Background: an E-clip behind the rear bearing keeps a motor's rotor from pulling forward out of its housing. If the clip is lost, a second stop must hold the rotor.

Requirements, with z = 0 at the mounting face and the shaft running out to z = −18:
- Fit on a hardened 3.99 mm shaft, directly behind the clip's rear face at z = 0.
- With the clip gone, catch on a washer of 4.05 mm bore and hold 20 N.
- Pass through a 10 mm hole in the firewall.
- Leave at least 14 mm of shaft free for a collet.
- Come off without harm to the shaft when the bearings are changed.
- Turn with the shaft at up to 14,800 rpm.
- 5,000 a year.

A plain bonded ring does this without another groove in the shaft. Bonded over 1.5 mm of length it has π × 4 × 1.5 = 19 mm² of joint, so 20 N loads the adhesive with about 1 MPa. The adhesive is a medium-strength retaining compound, which carries that at a running motor's heat. To take the ring off, a soldering iron held to it brings it well above that heat; the bond softens, and the ring slides off.

I choose C360 brass because it cuts freely and will not score the shaft. The ring is drilled, reamed, turned and parted off in one chucking.

The bore is 4.03 mm, which leaves 0.02 mm all round for adhesive. The outside is 4.65 mm. That gives a 0.31 mm wall, and overlaps a centred washer by 0.3 mm all round. With the clip gone, the washer lies over the clip's empty groove, 3.2 mm across, and can slip about 0.4 mm sideways. The ring still catches it round three quarters of the circle, and is too wide to pass through its bore. At 1.5 mm long it leaves 16.5 mm of shaft behind it.

The model, in CadQuery:

```python
"""Rear ring, built forward from its rear face at z = 0. On the motor that face sits at z = -1.5."""

import cadquery as cq

SHAFT_D = 4
RING_L, RING_BORE = 1.5, SHAFT_D + 0.03  # backs up the clip; it slides on, is bonded, and comes off under a soldering iron to change the bearings
RING_D = 4.65

result = (
    cq.Workplane("XY")
    .circle(RING_D / 2)
    .circle(RING_BORE / 2)
    .extrude(RING_L)
)
```
